Where a round cable of 6.5 mm enters a servo motor's cable box, this piece seals it against dust and water jets at about 90 °C; there are two cables on each motor, so 120,000 are needed a year. It sits on the end of a plastic spigot with a 6.7 mm bore that opens as a cone to 7.9 mm over the last 1 mm, inside a nut of 9.17 mm clear bore, whose M10 x 0.75 thread runs on 1.4 mm past the spigot's end. A flat ring pushes on it from outside and comes to rest 2.3 mm from the spigot's end when the nut is tight.

The seal has to close two ways at once, on the cable and on the spigot. A plain rubber sleeve pressed endwise does both, because it swells inward as it shortens. NBR serves at 90 °C.

The bore is 6.4 mm, so it already grips the 6.5 mm cable lightly before the nut is turned. The body is 8.7 mm across, 0.47 mm less than the nut's bore. Once the rubber has swelled to the nut, it can hardly escape outward and presses on the cable.

It is 3.0 mm long free and 2.3 mm when tight, a squeeze of 0.7 mm or 23 %. That sets the body's width, for rubber keeps its volume: at 2.3 mm there is room for only 84 mm³ round the cable and in the cone, and 7 mm³ or so in the grooves of the nut's thread. With a body of 9.1 mm, which all but fills the nut, the sleeve has 105 mm³, 14 mm³ too much: the nut goes stiff after about 0.3 mm, and more force only drives rubber along the cable. With 8.7 mm it has 89 mm³: it meets the nut's bore after about 0.5 mm, and the last 0.2 mm fills the cone and drives 5 mm³ or so into the grooves, so that it is pressed firmly onto the cable as the ring comes to 2.3 mm. A tapered nose 0.6 mm long enters the spigot's cone. It centres the sleeve and makes a seal there that tightens with the same push.

The part in CadQuery (millimetres):

```python
"""Gland sleeve. Drawn at its free length; the flat ring, or claw, presses it into its seat and onto the cable."""

import cadquery as cq

GLAND_THREAD_L = 4.6
SLEEVE_SEAT_D = 7.9
CLAW_Z = 6.9
SLEEVE_D = 8.7  # leaves room in the nut for the rubber that the squeeze displaces
SLEEVE_PRESS = 0.7
RUBBER_GRIP = 0.1
SLEEVE_L, SLEEVE_NOSE = CLAW_Z - GLAND_THREAD_L + SLEEVE_PRESS, 0.6
CABLE_D = 6.5

bore, rim = (CABLE_D - RUBBER_GRIP) / 2, SLEEVE_D / 2
sleeve = (
    cq.Workplane("XZ")
    .polyline([
        (bore, -SLEEVE_NOSE),
        (bore + 0.4, -SLEEVE_NOSE),
        (SLEEVE_SEAT_D / 2 - 0.1, 0),
        (rim, 0),
        (rim, SLEEVE_L),
        (bore, SLEEVE_L),
    ])
    .close()
    .revolve(360, (0, 0, 0), (0, 1, 0))
)

result = sleeve
```
